- Holds the front caster's fork to a floor robot's chassis, lets it swivel endlessly and keeps it from falling out when the robot is lifted.
- Datum: top face of the chassis boss, z up, in mm.
- Chassis boss: 8.2 outside, bore 4.15, from z = 0 to -10.
- Fork hub: acetal, bore 3.92, from z = -10.1 to -18.8. The fork must turn with the stem.
- Free height above the boss: 15.
- Worst load: the fork strikes a sill with 14 N, sideways, 26 below the chassis bore's lower mouth.
- Floor dust and some damp.
- Needed: 50,000 a year.

A short round pin with a head is a natural cold-heading part: C10C wire, headed in one blow, then zinc plated against damp.

The shank is 4 mm thick, which leaves 0.15 mm of play in the chassis bore and presses into the fork. Its lower end is smooth, and a press fit in acetal can creep loose, so its grip is still to be tested. The stem is 18 mm long and enters the fork by almost 8 mm. A 0.4 mm chamfer starts it in the bore.

The head is 6.8 mm across and 1.5 mm high, and bears on the boss. It is pressed home until it stands 0.1 mm above the boss, so with the gap at the fork there is 0.2 mm of end play and the caster swivels freely.

At the bore's mouth the sill's blow bends the shank by 14 N × 26 mm = 364 N mm. Over a section modulus of 6.3 mm³ that is 58 MPa, low for this steel.

CAD program (CadQuery, mm):

```python
"""Caster stem. z = 0 is the underside of its head, 0.1 above the top face of the chassis boss."""

import cadquery as cq

STEM_D, STEM_L = 4, 18

result = (
    cq.Workplane("XZ")
    .polyline(
        [
            (0, -STEM_L),
            (STEM_D / 2 - 0.4, -STEM_L),
            (STEM_D / 2, 0.4 - STEM_L),
            (STEM_D / 2, 0),
            (3.4, 0),
            (3.4, 1.2),
            (3.1, 1.5),
            (0, 1.5),
        ]
    )
    .close()
    .revolve(360, (0, 0), (0, 1))
)
```
